Background: a lift column of nested stages raises a robot arm. This part is the front and most of both flanks of the innermost stage. It ties a lower plate, which the screw pushes up, to the head plate under the arm.

Datum: the stage's foot, its front face (y = 0, going back) and the middle of its width.
1. Lower plate: 123.8 wide, 15 thick, from height 50. Head plate: as wide, 25 thick, top at 547, flush with this part. Both can be tapped in their edges and have 8 mm corner radii.
2. Behind y = 114 each flank is continued by a welded strip, outer face 67 from the middle.
3. The next stage's inner walls stand 142 apart and 4 ahead of the front face.
4. A grease nipple at height 25, y = 100, must be reached through the +x flank.
5. Load: 800 N upward and 200 Nm from the arm.
6. At the bottom of its travel the foot lands on a plate.
7. 20 a year; visible.

A tall, thin-walled U in twenty pieces a year is a bending job; an extrusion die wouldn't be repaid. I take 5 mm 5052-H32, which bends without cracking at an inner radius of 7 mm, just inside the plates' 8 mm corners.

The U is 134 mm wide and 547 mm tall. That leaves 4 mm to the next stage at the front and on both flanks. Its legs are 114 mm deep, shorter than the base is wide, so the first leg clears the punch while the second is bent; the welded strips make up the rest.

Twelve countersunk M5 holes hold the two plates, three in each leg at each plate. The heads must end flush because the stage slides inside another. A 16 mm port in the +x leg admits the grease gun.

The cut edge of the foot serves as the lower stop.

CAD program (CadQuery, mm):

```python
"""Inner profile. Heights are from the floor and y is from the column's middle: the brief's datum lies at y = -102, z = 175."""

import cadquery as cq

SIDES = (-1, 1)
CLEAR = {3: 3.4, 4: 4.5, 5: 5.5, 6: 6.6, 8: 9, 10: 11, 12: 13.5}
SUNK_HEAD = 2.24
INNER = (134, -102, 50, 175, 722)
COLUMN_WALL, COLUMN_BEND, LEG_SHORT = 5, 7, 20  # the corners' radius, and a dressed seam in each side where a leg ends that much short of the profile's width
COLUMN_PLATE_T = 15
NUT_PLATE_Z = 225
HEAD_PLATE_T = 25
GREASE_Z = 200
GREASE_PORT = 16
SCREW_Y = -2

HEAD_PLATE_Z = INNER[4] - HEAD_PLATE_T


def plate_screws(z, t=COLUMN_PLATE_T, ys=(-70, -34, 2)):
    return [(y, z + t / 2) for y in ys]


def head_screws():
    return plate_screws(HEAD_PLATE_Z, HEAD_PLATE_T, (-62, -31, 0))


def bent_block(width, y0, y1, z0, z1, radius):
    """A block with its two upright front edges rounded."""
    return (
        cq.Workplane("XY", origin=(0, y0, z0))
        .box(width, y1 - y0, z1 - z0, centered=(True, False, False))
        .edges("|Z and <Y")
        .fillet(radius)
    )


width, front, _, bottom, top = INNER
half, end = width / 2, front + width - LEG_SHORT
screws = plate_screws(NUT_PLATE_Z) + head_screws()

shell = bent_block(width, front, end, bottom, top, COLUMN_BEND + COLUMN_WALL).cut(
    bent_block(width - 2 * COLUMN_WALL, front + COLUMN_WALL, end + 1, bottom - 1, top + 1, COLUMN_BEND)
)

# Holes for ISO 10642 screws whose heads end 0.2 below the surface
for s in SIDES:
    side = cq.Workplane(cq.Plane(origin=(s * half, 0, 0), xDir=(0, s, 0), normal=(s, 0, 0)))
    shell = (
        shell.copyWorkplane(side)
        .pushPoints([(s * y, z) for y, z in screws])
        .cskHole(CLEAR[5], SUNK_HEAD * 5 + 2 * 0.2, 90, depth=COLUMN_WALL)
    )

# In the left leg, in line with the upper nut's nipple at full height
shell = shell.copyWorkplane(cq.Workplane("YZ", origin=(half, SCREW_Y, GREASE_Z))).hole(GREASE_PORT, COLUMN_WALL)

result = shell
```
